- Fixed frame of a small motorized scissor lift, used in clean labs. Datum: bench z = 0, table's middle x = y = 0.
- Footprint 120 x 80 mm. It is held to a carrier plate by four M4 on a 63 mm square. From below it also takes M6 on a 25 mm grid and M5 on a 34 mm square.
- Fixed pivots at x = -52.5, z = 23.5: two studs with 8 mm journals and M5 x 0.5 feet, standing outward from y = ±27.
- A brass slider, 12 long and 30 wide, travels from x = 2.3 to 46.1 with its underside at z = 17.5. A strap 24 wide closes over it at z = 29.5, held by four M3 at x = -13.5, y = ±8 and x = 56, y = ±5.5.
- Link eyes pass beside the slider, from y = ±16 to ±27 and down to z = 17.
- Drive screw axis at z = 22: tail bearing 7 x 3 mm at x = -17.5; at x = 60 a bearing housing with a 13 mm spigot and four M3 on an 11.7 mm radius, at 20°, 160°, 230° and 310° from +y toward +z.
- A 15 mm high drive bed abuts at x = 60, with M4 screws at y = ±33.5, z = 9.5 and 3 mm dowels at y = ±26, z = 5.
- A sensor board lies on the slab from x = -8.6 to beyond x = 60 and from y = -35 to -20.5, with two tongues to y = -11 and its top at z = 16. One M2.5 screw holds it to this part, at x = 14.5, y = -30.5.
- Loads: 196 N down, and 920 N along the screw, returned at the pivots.
- 400 a year.

The 920 N thrust closes inside this part, between the pivots and the bearing housing, so slab, lugs and posts are one piece. It is milled from a 6061-T6 block and hard anodised, because brass slides on it.

The slab is 15 mm thick, which leaves 2 mm under the passing eyes, and 1 mm where the sensor board lies. A way 21 mm wide rises another 2.5 mm to carry the slider. The posts at its ends are 28 mm wide, which keeps them 2 mm a side inside the inner faces of the link, and they also stop the slider.

Each pivot lug is 14 mm long and 11 mm thick. It takes 460 N at 8.5 mm above the slab: 3,900 N mm on a section modulus of 359 mm³, or 11 MPa. The load sits outboard on the stud and twists the lug as well, with a shear stress of about the same size. The stud seats are 8 mm bores, 4 mm deep, with the thread behind.

One 7.03 mm bore runs through both posts from the motor end, so tail bearing and housing spigot share an axis. The mounting holes are counterbored 6 mm deep to sink the M4 heads.

The model, in build123d:

```python
"""Base."""

import math
from build123d import *

PITCH = {2.5: 0.45, 3: 0.5, 4: 0.7, 5: 0.8, 6: 1}
CLEARANCE = {2.5: 2.7, 3: 3.4, 4: 4.5, 6: 6.6}
HEAD_BORE = {3: 6.5, 4: 8, 6: 11}
LEAD_IN = 0.3
EDGE = 0.5
REAM_ROOM = 0.5
PLATE_LENGTH = 120
PLATE_WIDTH = 80
PLATE_CORNER = 4
PLATE_END = PLATE_LENGTH / 2
BASE_THICKNESS = 15
TABLE_THICKNESS = 8
GRID = 25
OPEN_HOLES = [(k * GRID, 0) for k in (-2, -1)]  # M6
WAY_HOLES = [(k * GRID, 0) for k in (0, 1, 2)]  # M6, in the slider's track
SIDE_ROW_HOLES = [(k * GRID, s * GRID) for s in (-1, 1) for k in (-1, 0, 1)]
COVERED_HOLES = [(x, y) for x, y in SIDE_ROW_HOLES if x >= 0 > y]  # under the sensor board
UNCOVERED_HOLES = [hole for hole in SIDE_ROW_HOLES if hole not in COVERED_HOLES]
SMALL_SQUARE = 34  # M5
STACK_SQUARE = 63  # M4
COVERED_HOLE_DEPTH = 11  # blind, so that no screw reaches the board
MOUNT_BORE_DEPTH = 6
HEIGHT_LOW = 66
LINK_LENGTH = 102
PIVOT_X = -52.5
PIVOT_HEIGHT = 8.5  # above the slab
PIVOT_Z = BASE_THICKNESS + PIVOT_HEIGHT
DEAD_HEIGHT = PIVOT_Z + PIVOT_HEIGHT + TABLE_THICKNESS


def link_angle(height):
    return math.degrees(math.asin((height - DEAD_HEIGHT) / LINK_LENGTH))


def slider_x(height):
    return PIVOT_X + LINK_LENGTH * math.cos(math.radians(link_angle(height)))


SLIDER_LENGTH = 12
OVERTRAVEL = 0.5  # from the lower limit to the hard stop
WAY_WIDTH = 21
WAY_HEIGHT = 2.5
WAY_ROOT = 3.2  # the cutter's radius
SLOT_HEIGHT = 12
POST_HEIGHT = WAY_HEIGHT + SLOT_HEIGHT
POST_WIDTH = 28
POST_CHAMFER = 1.5
TAIL_POST_X = (-17.5, -10.5)
HEAD_POST_X = (slider_x(HEIGHT_LOW) + SLIDER_LENGTH / 2 + OVERTRAVEL, PLATE_END)
LUG_X = (-PLATE_END, -46)
LUG_Y = (16, 27)
LUG_CHAMFER = 1.5
STRAP_SCREWS = [(x, s * y) for x, y in ((-13.5, 8), (56, 5.5)) for s in (-1, 1)]
STRAP_THREAD_DEPTH = 6
BUSH_BORE = 8  # H7, the stud's seat
STUD_PILOT = 4
FOOT_THREAD = 5  # M5 x 0.5
AXIS_Z = 22
TAIL_BEARING = (3, 7, 3)  # 683; its outer ring is bonded, and the screw floats in it
TAIL_SEAT_D = TAIL_BEARING[1] + 0.03
SPIGOT_D = 13
SPIGOT_SEAT = 1.5
HOUSING_BOLT_RADIUS = 11.7
HOUSING_BOLT_ANGLES = (20, 160, 230, 310)
HOUSING_BOLTS = [(HOUSING_BOLT_RADIUS * math.cos(math.radians(a)), HOUSING_BOLT_RADIUS * math.sin(math.radians(a))) for a in HOUSING_BOLT_ANGLES]
HOUSING_THREAD_DEPTH = 8.5
BOX_X = (68.5, 104)
BED_SCREW = (33.5, 9.5)
BED_THREAD_DEPTH = 10.5
BED_DOWEL = (26, 5)
DOWEL_D = 3
DOWEL_DEPTH = 5.5
DOWEL_SLIP = 0.03
MOTOR_PLATE_THICKNESS = 15
MOTOR_X = BOX_X[1] + MOTOR_PLATE_THICKNESS
BOARD_SCREWS = [(14.5, -30.5), (62.5, -28)]
BOARD_THREAD_DEPTH = 5


def square(side):
    return [(x * side / 2, y * side / 2) for x, y in ((-1, -1), (1, -1), (1, 1), (-1, 1))]


def pair(y, z):
    return [(-y, z), (y, z)]


def facing(direction, *points):
    """Places on a face whose outward normal is direction."""
    return Locations(*[Plane(origin=p, z_dir=direction).location for p in points])


def outline(corners, plane=Plane.XY):
    """A closed outline from (x, y, corner radius)."""
    with BuildSketch(plane) as sketch:
        Polygon(*[c[:2] for c in corners], align=None)
        for x, y, radius in corners:
            if radius:
                fillet(sketch.vertices().sort_by_distance((x, y, 0))[0], radius)
    return sketch.sketch


def mirrored(half):
    """The corners of an outline that is symmetric about its x axis."""
    return half + [(x, -y, radius) for x, y, radius in reversed(half)]


def drilled_depth(size, depth, pitch=None):
    return depth + 1.5 * (pitch or PITCH[size])


def tapped(size, depth, pitch=None):
    Hole(size / 2, depth)
    Hole((size - (pitch or PITCH[size])) / 2, drilled_depth(size, depth, pitch))


def seat(diameter, depth):
    Hole(diameter / 2, depth)
    Cone(diameter / 2, diameter / 2 + LEAD_IN, LEAD_IN, align=(Align.CENTER, Align.CENTER, Align.MAX), mode=Mode.SUBTRACT)


def reamer_drill(diameter):
    return round(diameter - 0.2, 1)


def reamed(diameter, depth):
    seat(diameter, depth)
    Hole(reamer_drill(diameter) / 2, depth + REAM_ROOM)


def rectangle(xs, ys, radius=0):
    return [(xs[0], ys[0], radius), (xs[1], ys[0], radius), (xs[1], ys[1], radius), (xs[0], ys[1], radius)]


BASE_OUTLINE = mirrored([(PLATE_END, PLATE_WIDTH / 2, EDGE), (-PLATE_END, PLATE_WIDTH / 2, PLATE_CORNER)])
TAIL_POST_SIDE = [(TAIL_POST_X[1], POST_WIDTH / 2, 0), (TAIL_POST_X[0] + POST_CHAMFER, POST_WIDTH / 2, 0), (TAIL_POST_X[0], POST_WIDTH / 2 - POST_CHAMFER, 0)]
HEAD_POST_SIDE = [(HEAD_POST_X[1], POST_WIDTH / 2, 0), (HEAD_POST_X[0], POST_WIDTH / 2, 0)]
WAY_SIDE = [(HEAD_POST_X[0], WAY_WIDTH / 2, WAY_ROOT), (TAIL_POST_X[1], WAY_WIDTH / 2, WAY_ROOT)]
WAY_OUTLINE = mirrored(HEAD_POST_SIDE + WAY_SIDE + TAIL_POST_SIDE)
POSTS = [mirrored(TAIL_POST_SIDE), mirrored(HEAD_POST_SIDE)]
LUGS = [rectangle(LUG_X, LUG_Y), rectangle(LUG_X, (-LUG_Y[1], -LUG_Y[0]))]


def add_guide(plate, thickness):
    """The way, posts and pivot lugs, with the strap's threads, the stud seats and some of the slab's through holes."""
    top = thickness + POST_HEIGHT
    extrude(outline(WAY_OUTLINE), thickness + WAY_HEIGHT, dir=(0, 0, 1))
    for island in POSTS + LUGS:
        extrude(outline(island), top, dir=(0, 0, 1))
    crests = plate.edges().filter_by(Axis.Y).group_by(Axis.Z)[-1].filter_by_position(Axis.X, *LUG_X)
    chamfer(crests, LUG_CHAMFER)
    with Locations(*[(x, y, top) for x, y in STRAP_SCREWS]):
        tapped(3, STRAP_THREAD_DEPTH)
    for side in (-1, 1):
        with facing((0, side, 0), (PIVOT_X, side * LUG_Y[1], thickness + PIVOT_HEIGHT)):
            seat(BUSH_BORE, STUD_PILOT)
            Hole(FOOT_THREAD / 2, LUG_Y[1] - LUG_Y[0])
    with Locations(*OPEN_HOLES):
        Hole(3, top)
    with Locations(*square(SMALL_SQUARE)):
        Hole(2.5, top)


def add_slab(corners):
    """The slab, with its two long top edges chamfered."""
    with BuildSketch(Plane.YZ) as section:
        Rectangle(PLATE_WIDTH, BASE_THICKNESS, align=(Align.CENTER, Align.MIN))
        chamfer(section.vertices().group_by(Axis.Y)[-1], EDGE)
    extrude(section.sketch, MOTOR_X, both=True)
    extrude(outline(corners), BASE_THICKNESS, dir=(0, 0, 1), mode=Mode.INTERSECT)


way = BASE_THICKNESS + WAY_HEIGHT
with BuildPart() as base:
    add_slab(BASE_OUTLINE)
    add_guide(base, BASE_THICKNESS)
    with Locations(*UNCOVERED_HOLES, *WAY_HOLES):
        Hole(3, way + 2 * PITCH[6])
    with Locations(*[(x, y, way) for x, y in WAY_HOLES[:-1]]):
        seat(6, WAY_HEIGHT)
    with facing((0, 0, -1), *[(x, y, 0) for x, y in COVERED_HOLES]):
        tapped(6, COVERED_HOLE_DEPTH)
    with Locations(*[(x, y, BASE_THICKNESS) for x, y in square(STACK_SQUARE)]):
        CounterBoreHole(CLEARANCE[4] / 2, HEAD_BORE[4] / 2, MOUNT_BORE_DEPTH, BASE_THICKNESS)
    with Locations((*BOARD_SCREWS[0], BASE_THICKNESS)):
        tapped(2.5, BOARD_THREAD_DEPTH)
    with facing((1, 0, 0), (PLATE_END, 0, AXIS_Z)):
        seat(SPIGOT_D, SPIGOT_SEAT)
        Hole(TAIL_SEAT_D / 2, PLATE_END - TAIL_POST_X[0])  # both posts in line
    with facing((1, 0, 0), *[(PLATE_END, y, AXIS_Z + z) for y, z in HOUSING_BOLTS]):
        tapped(3, HOUSING_THREAD_DEPTH)
    with facing((1, 0, 0), *[(PLATE_END, y, z) for y, z in pair(*BED_SCREW)]):
        tapped(4, BED_THREAD_DEPTH)
    with facing((1, 0, 0), *[(PLATE_END, y, z) for y, z in pair(*BED_DOWEL)]):
        reamed(DOWEL_D + DOWEL_SLIP, DOWEL_DEPTH)

result = base.part
```
